On a trombone's bell section, this piece receives the larger leg of the tuning slide and joins it to the bell's tail. Measure everything from its open mouth.

- The leg is 19.01 mm across and reaches 66 mm in. It is greased, is drawn out by up to 40 mm, and must run freely without leaking breath.
- The slide's ferrule, 20.6 mm outside and 19.05 mm inside, stops against the mouth.
- The bell's tail is 19.05 mm across and straight for 10 mm. Its end stands at 68 mm, and the joint is permanent and sealed.
- A brace foot, curved for 20.6 mm and 42 mm long, is fixed outside with its centre at 47 mm. It may pull sideways with 53 N.
- Sweat, condensed breath and years of sliding wear.

Needed: 3,000 a year.

This is a sleeve with two jobs, a running fit at one end and a soldered lap at the other. Drawn nickel silver tube suits it: it resists sweat, and it is a harder partner for a sliding leg than soft brass. It is sawn to 78 mm, which is 68 mm up to the bell's tail plus the full 10 mm of lap.

The outside is 20.64 mm, to fit the brace foot and match the ferrule that lands on the mouth. The bore is reamed to 19.05 mm, which leaves the leg 0.04 mm of play on diameter for grease. The last 10.3 mm is opened to 19.25 mm, so the tail has a 0.1 mm solder gap all round.

The wall is 0.79 mm, and 0.69 mm round the tail. A 53 N pull at the brace, 21 mm from the tail's end, makes 1,110 N mm on the thinner section's 210 mm³: about 5 MPa.

The part in CadQuery (millimetres):

```python
"""Large tuning socket."""

import cadquery as cq

INCH = 25.4
GAP = 0.05  # half the solder gap a side
EDGE = 0.3  # extra depth of the counterbore, beyond the lap
LARGE_D = 3 / 4 * INCH
LARGE_SLEEVE_D = 13 / 16 * INCH
SOCKET_L = 78
LAP = 10

d = LARGE_SLEEVE_D
bore = LARGE_D
length = SOCKET_L

result = (
    cq.Workplane("XY")
    .circle(d / 2)
    .circle(bore / 2)
    .extrude(length)
    .faces(">Z")
    .workplane(origin=(0, 0, length))
    .hole(bore + 4 * GAP, LAP + EDGE)
)
```
